Three of these set the working gap of a small electromagnetic brake. Each stands between a steel magnet cup and a fixed plate, at radius 24.4 from the shaft axis, over an M2 thread in the cup.

Between cup and plate lie, in order, the gap, a moving armature nominally 3.4 thick, and a lined disc nominally 3.2 thick and 43 across. With the brake closed the gap must be 0.20 to 0.22, although the armature and disc vary by more than that from one brake to the next. The coil's pull falls quickly if the gap grows.

The armature slides along the spacers in notches 4.15 wide and may turn on them by 1° at most. It can push one spacer sideways with 37 N, centred 1.9 from the cup; the fixed plate adds 12 N to each at its far end. Field from the cup should cross the gap and not leak through the spacers. They run dry at up to 105 °C. At three a motor, that makes 60,000 a year.

A gap held within 0.02 cannot come from ordinary tolerances on three stacked parts. The spacers are therefore ground in sets of three to the measured armature and disc, plus the stroke. The nominal length is 0.2 + 3.4 + 3.2 = 6.8.

A plain tube suits that: sawn a little long from drawn stock, then ground on both ends. I use stainless 304 because it is barely magnetic, so it does not bridge the gap between cup and armature. It also needs no plating, which would change the ground length.

The outside is 4.0. In a 4.15 notch that allows 0.15 / 24.4 = 0.35° of turn, and it stays 0.9 clear of the disc. The 2.2 bore passes an M2 screw. The wall of 0.9 is ample: bending at the cup is (37 x 1.9 + 12 x 6.8) / 5.7 = 27 MPa.

The part in CadQuery (millimetres):

```python
"""Spacer."""

import cadquery as cq

STROKE = 0.2
ARMATURE_T = 3.4
DISC_T = 1.2
LINING_T = 1
SPACER_D = 4
SPACER_BORE = 2.2
SPACER_L = STROKE + ARMATURE_T + DISC_T + 2 * LINING_T

result = (
    cq.Workplane("XY")
    .circle(SPACER_D / 2)
    .circle(SPACER_BORE / 2)
    .extrude(SPACER_L)
)
```
